This part joins a telescopic support leg to the arm above it, and lets the leg be plugged in and taken off. 30 a year.

Datum: the arm's end face.

- Above: a round socket in the arm, 22 H7 and 51 mm deep, with a 0.5 mm chamfer at its mouth. An M6 bolt crosses it 42 mm up and an M5 bolt 20 mm up. Both run across the pipe and intersect the socket's axis. The M6 bolt stays in place when the leg is plugged in; the M5 one is fitted afterwards.
- Below: a stainless 304 square tube, 25 × 25 × 1.5 mm with 2.5 mm corners, which starts 4 mm from the face. A foot slides inside it and comes up to 6 mm from the face, so the tube must stay empty.

The wheels push with 400 N along the pipe, up to 404 mm below the face. Resin and water reach everything.

Because the foot needs the tube's whole bore, nothing can plug into it. The part ends in a flat head, 25 mm square and 4 mm thick, welded to the tube's end. Its corners match the tube's, and 304 welds to 304 without trouble.

The shank is 21.94 mm in diameter and 49 mm long, so it slides into the socket without touching the bottom. At its root the load bends it with 400 × 404 = 162 N m, or 162,000 / 1037 = 156 MPa. That is within soft 304, with little to spare. A 0.6 mm fillet eases the corner.

A 6.2 mm slot in the end sits astride the M6 bolt and keeps the leg from turning. A 5.2 mm hole takes the M5 bolt, which holds it in. Both cuts run across the pipe, on the neutral axis of this load, and cost little strength. The part is turned from bar, then milled and drilled.

CAD program (build123d, mm):

```python
"""Keel spigot. Welded on the keel tube's end, which leaves the whole tube to the foot; it is as strong as that tube.

z = 0 is the arm's end face, and z points down the leg, so the shank lies at negative z; x runs across the pipe.
"""

import math
from typing import NamedTuple
from build123d import *

NX = (-1, 0, 0)
LEAD_IN = 0.5
SEAL_STEP = 0.6  # a bore is so much wider, a side, where an O-ring passes cross holes
SOCKET_L = 50
CROSS_BOLT = 42
LOCK_AT = 20
EXT = 25
EXT_CORNER = 2.5
SPIGOT_ROOT = 0.6
KEEL_FLANGE = 4
KEEL_SOCKET_D = 22


def tan(angle):
    return math.tan(math.radians(angle))


class Bore(NamedTuple):
    """A hole that starts at `at` and runs `along`; depth is that of its full diameter."""
    kind: str
    at: tuple
    along: tuple
    d: float
    depth: float
    blind: bool = False
    thread: float = 0
    pitch: float = 0
    head: tuple = ()
    both_ends: bool = False
    ramp: float = 0


def drilled(at, along, d, depth, blind=False, head=()):
    return Bore("drill", at, along, d, depth, blind, head=head)


def tap_drill(hole):
    return math.ceil(round(hole.d - hole.pitch, 2) * 10) / 10


def holes(bores):
    """Cuts the holes into the open part: threads at their major diameter, drilled blind ends with the drill's point, milled ones flat."""
    tools = []
    for h in bores:
        r = h.d / 2
        core = tap_drill(h) / 2 if h.thread and h.blind else r
        side = [(r + LEAD_IN, 0), (r, LEAD_IN)] if h.kind in ("ream", "bore") else [(r, 0)]
        if h.ramp:
            side = seal_ramp(r, 0, 1, h.ramp)
        if h.head:
            side = [(h.head[0] / 2, 0), (h.head[0] / 2, h.head[1]), (r, h.head[1])]
        if core < r:
            side += [(r, h.thread), (core, h.thread)]
        end = [(r, h.depth - LEAD_IN), (r + LEAD_IN, h.depth)] if h.both_ends else [(core, h.depth)]
        points = [(0, 0), *side, *end, (0, h.depth + 0.6 * core * (h.blind and h.kind not in ("bore", "recess") and h.d <= 24))]
        half = Face(Wire.make_polygon([(x, 0, z) for x, z in points]))
        tools.append(Solid.revolve(half, 360, Axis.Z).moved(Plane(h.at, z_dir=h.along).location))
    for tool in tools:
        add(tool, mode=Mode.SUBTRACT)


def outline(corners, mode=Mode.ADD):
    """A closed outline in the open sketch; a third number rounds that corner."""
    face = Face(Wire.make_polygon([c[:2] for c in corners]))
    for x, y, *radius in corners:
        if radius:
            face = face.fillet_2d(radius[0], [v for v in face.vertices() if math.dist((v.X, v.Y), (x, y)) < 1e-6])
    add(face, mode=mode)


def block(x, y, z, mode=Mode.ADD):
    with Locations((x[0], y[0], z[0])):
        Box(x[1] - x[0], y[1] - y[0], z[1] - z[0], align=Align.MIN, mode=mode)


def seal_ramp(r, z, inward, angle=20):
    """Corners of the ramp on which a bore closes to its sealing radius r; it begins at z, behind the cross holes."""
    return [(r + SEAL_STEP, z), (r, z + inward * SEAL_STEP / tan(angle))]


SPIGOT_SLOT, SPIGOT_SLOT_END = 6.2, 3.5 - CROSS_BOLT
KEEL_SPIGOT_HOLES = [drilled((KEEL_SOCKET_D / 2, 0, -LOCK_AT), NX, 5.2, KEEL_SOCKET_D)]
d = KEEL_SOCKET_D
square = EXT
corner = EXT_CORNER
length = KEEL_FLANGE
bores = KEEL_SPIGOT_HOLES

r = d / 2 - 0.03
with BuildPart() as piece:
    with BuildSketch(Plane.XZ):
        outline([(0, -SOCKET_L + 1), (r - 1, -SOCKET_L + 1), (r, -SOCKET_L + 2), (r, 0, SPIGOT_ROOT), (r + 1, 0), (r + 1, 1), (0, 1)])
    revolve(axis=Axis.Z)
    with BuildSketch():
        RectangleRounded(square, square, corner)
    extrude(amount=length)
    block((-r, r), (-SPIGOT_SLOT / 2, SPIGOT_SLOT / 2), (-SOCKET_L, SPIGOT_SLOT_END), Mode.SUBTRACT)
    holes(bores)

result = piece.part
```
